The rear wing of a spraying drone sweeps upward towards each tip. At 1,600 mm from the centreline, where it climbs at about 5°, a rib has to keep the plastic skins apart. With y measured aft from the wing's root nose, the section there runs from y = 9 to 171 and is 23 mm thick.

A flat aluminium spar, 3 mm thick and about 15 mm high, passes through upright at y = 54.4, its middle roughly 2 mm above the chord line. A 2.5 mm cable passes at y = 78. Hot skins move about 1.9 mm outward past the spar. Lift on the rib is around 17 N at 2 g, and some spray gets in. Make 80 a year.

At 17 N the rib is lightly loaded, so fit and movement decide it. Laser-cut birch plywood, 3 mm thick, is light, bonds to the skins and needs no tool. Varnish protects it, except on the bond edges.

The rib stands square to the rising wing, so its outline and slot are drawn in that tilted plane. The slot is the spar's section plus 0.35 mm each way. That lets the rib slide as the skins grow, while the spar still holds it up and down. About 3 mm of wood stays above and below the slot.

The outline runs from about y = 16 to 146, leaving the sharp leading and trailing edges to the skins. A 9 mm hole at y = 78 passes the cable, and a 12 mm hole at y = 102 takes out weight.

The model, in CadQuery:

```python
"""Middle tip rib."""

import math
import cadquery as cq

SKIN = 0.8
BOND, RIM, NOSE_EASE = 0.15, 0.09, 1.5  # bond line; half of it between two rims; set-back of the noses of ribs
PLY = 3
PLAY = 0.35
BOOM_X = 386
REAR_SHARE = 0.6
STUB = 64
REAR_FOIL = (0, 215, 31, 0)
PANEL_ROOT = BOOM_X + STUB
PANEL = [(PANEL_ROOT, *REAR_FOIL), (1240, *REAR_FOIL), (1420, 4, 198, 27, 4), (1600, 9, 171, 23, 17), (1780, 15, 140, 19, 36), (1900, 22, 111, 15, 56), (1970, 29, 86, 10, 70), (2000, 36, 68, 5, 77)]
TIP_SPAR_Y = 54.4
TIP_SPAR_T = 3
TIP_SPAR_UNDER = 3.5
TIP_RIB_X = (1420, 1600, 1780)


def cos(degrees):
    return math.cos(math.radians(degrees))


def smooth(rows, count):
    """Rows at even steps, on curves that pass through the given ones and never overshoot them."""
    steps = [math.hypot(b[0] - a[0], max(abs(v - u) for u, v in zip(a[1:4], b[1:4]))) for a, b in zip(rows, rows[1:])]
    rates = [[(v - u) / h for u, v in zip(a, b)] for a, b, h in zip(rows, rows[1:], steps)]
    slopes = [rates[0], *([2 * p * q / (p + q) if p * q > 0 else 0 for p, q in zip(a, b)] for a, b in zip(rates, rates[1:])), rates[-1]]
    out = []
    for i in range(count):
        s, k = i * sum(steps) / (count - 1), 0
        while k < len(steps) - 1 and s > steps[k]:
            s, k = s - steps[k], k + 1
        t, h = s / steps[k], steps[k]
        out.append(tuple((1 + 2 * t) * (1 - t) ** 2 * a + t * (1 - t) ** 2 * h * p + t * t * (3 - 2 * t) * b + t * t * (t - 1) * h * q
                         for a, b, p, q in zip(rows[k], rows[k + 1], slopes[k], slopes[k + 1])))
    return out


def station(rows, at):
    """The row at that place along the first column."""
    fine = smooth(rows, 400)
    a, b = next((pair for pair in zip(fine, fine[1:]) if pair[1][0] >= at), fine[-2:])
    return tuple(u + (v - u) * (at - a[0]) / (b[0] - a[0]) for u, v in zip(a, b))


def naca(u):
    return 10 * (0.2969 * math.sqrt(u) - 0.126 * u - 0.3516 * u ** 2 + 0.2843 * u ** 3 - 0.1036 * u ** 4)


def foil_point(row, share, s, inset=0):
    """A point of the upper (share > 0) or lower surface; s runs from 0 at the nose to 1 at the blunt tail."""
    x, nose, tail, thick, z = row
    u = s * s
    high = abs(share) * thick * naca(u) + SKIN * u - inset * (naca(u) if u < 0.3 else 1)
    return x, nose + (tail - nose) * (0.015 * s + 0.985 * u) + inset * max(1 - u / 0.3, 0) ** 2, z + math.copysign(1, share) * (RIM + high)


def foil_z(row, share, y, inset=0):
    low, high = 0, 1
    while high - low > 1e-6:
        s = (low + high) / 2
        low, high = (s, high) if foil_point(row, share, s, inset)[1] < y else (low, s)
    return foil_point(row, share, low, inset)[2]


def ply_rib(row, share, holes, slot, end=0.92):
    """A rib cut in arcs to the inside of the skins, lying flat: the wing's y runs along the model's x, and z, the height above the chord line, along its y. Holes: y, z, diameter."""
    top, low = ([foil_point(row, side, 0.16 + (end - 0.16) * (k / 10) ** 1.2, SKIN + BOND)[1:] for k in range(11)] for side in (share, share - 1))
    rib = cq.Workplane("XY").moveTo(*top[0])
    for k in range(0, 10, 2):
        rib = rib.threePointArc(top[k + 1], top[k + 2])
    rib = rib.lineTo(*low[-1])
    for k in range(10, 0, -2):
        rib = rib.threePointArc(low[k - 1], low[k - 2])
    rib = rib.close()
    for y, z, d in holes:
        rib = rib.moveTo(y, z).circle(d / 2)
    rib = rib.moveTo(TIP_SPAR_Y, sum(slot) / 2).rect(TIP_SPAR_T + PLAY, slot[0] - slot[1] + PLAY)
    return rib.extrude(PLY)


def tip_spar_edges(x):
    """Heights of the tip spar's top and bottom."""
    row = station(PANEL, x)
    return [foil_z(row, share, TIP_SPAR_Y, SKIN + TIP_SPAR_UNDER) for share in (REAR_SHARE, REAR_SHARE - 1)]


def tip_slope(x):
    return math.degrees(math.atan((station(PANEL, x + 5)[4] - station(PANEL, x - 5)[4]) / 10))


x = TIP_RIB_X[1]

(_, nose, tail, thick, _), z, lean = station(PANEL, x + PLY / 2), station(PANEL, x)[4], cos(tip_slope(x))
holes = [(y, 2, d) for y, d in ((78, 9), (102, 12), (128, 9)) if y < 0.7 * tail]

result = ply_rib((0, nose + NOSE_EASE, tail - NOSE_EASE / 2, thick * lean, 0), REAR_SHARE, holes, slot=[(edge - z) * lean for edge in tip_spar_edges(x)])
```
